We need the hub that joins a field robot's welded sheet leg to its vertical steering shaft. The leg's arm has two 2 mm aluminium skins, 80 mm apart over their outer faces, and a 6 mm pad directly under the upper one. All three must pass their load into the hub, and never come off it.

The shaft is 30 mm across. Its 38 mm shoulder lands on the hub 2 mm above the upper skin. The shaft's plain length ends 83 mm below that shoulder; an M25 nut and washer clamp the hub from beneath. An 8 x 7 x 32 key, sunk 4 mm into the shaft, has its middle 42 mm below the shoulder. Steering torque peaks at 40 Nm, and a side blow on the tyre bends the joint with 215 Nm. Rain and mud reach it. Four a machine, 20 a year.

The skins are thin aluminium, so I weld them to the hub. It is therefore turned from 6061-T6 bar, and its bore is finished only after the leg is welded.

It is 84 long: 2 proud of each skin, which leaves room for the welds, and 1 longer than the shaft's plain length, so the nut clamps the hub and not the shaft. The skins and pad are welded within 10 mm of the ends. There the bore is opened to 32.2 for 11 mm, so metal drawn in by the welds can't grip the shaft. A short taper leads to the 30 mm bore, 58 long. Under 215 Nm its edge pressure is 6 × 215,000 / (30 × 58²) = 13 MPa.

The keyway is broached right through. At 40 Nm the key presses with 2.7 kN on about 72 mm², or 37 MPa. An outside diameter of 44 leaves 3.7 mm behind the keyway.

The model, in CadQuery:

```python
"""Leg boss."""

import cadquery as cq

LEG_TOP = 825
ARM_UNDER = 745
BOSS_D = 44
BOSS_PROUD = 2
BOSS_RELIEF = (32.2, 11)
HEAD_Z = 834
LOWER_BEARING = (30, 55, 17)
LOWER_KEY = (8, 7, 32)
BOSS_TOP, BOSS_FOOT = LEG_TOP + BOSS_PROUD - HEAD_Z, ARM_UNDER - BOSS_PROUD - HEAD_Z


def turned_outside(outside, z0, z1, edge=0.5):
    """Outside of a plain turned sleeve with broken edges."""
    return [(outside / 2 - edge, z0), (outside / 2, z0 + edge), (outside / 2, z1 - edge), (outside / 2 - edge, z1)]


def key_depth(d, key):
    """From the axis to the floor of a hub's keyway, DIN 6885."""
    return d / 2 + {5: 2.3, 8: 3.3}[key[0]]


BOSS_OUTSIDE = turned_outside(BOSS_D, BOSS_FOOT, BOSS_TOP)
BOSS_MOUTH = [(BOSS_RELIEF[0] / 2, 0), (BOSS_RELIEF[0] / 2, BOSS_RELIEF[1]), (LOWER_BEARING[0] / 2, BOSS_RELIEF[1] + 2)]
BOSS_INSIDE = [(r, BOSS_FOOT + z) for r, z in BOSS_MOUTH] + [(r, BOSS_TOP - z) for r, z in BOSS_MOUTH[::-1]]


def make_leg_boss():
    """The bore is relieved at both ends, and bored to size once the leg is welded.
    z points up along the shaft's axis; the shaft's shoulder lands on the hub at z = -7."""
    boss = (
        cq.Workplane("XZ")
        .polyline(BOSS_OUTSIDE + BOSS_INSIDE[::-1])
        .close()
        .revolve(360, (0, 0, 0), (0, 1, 0))
    )
    keyway = (
        cq.Workplane("XY", origin=(0, 0, BOSS_FOOT))
        .box(key_depth(LOWER_BEARING[0], LOWER_KEY), LOWER_KEY[0], BOSS_TOP - BOSS_FOOT, centered=(False, True, False))
    )
    return boss.cut(keyway)


result = make_leg_boss()
```
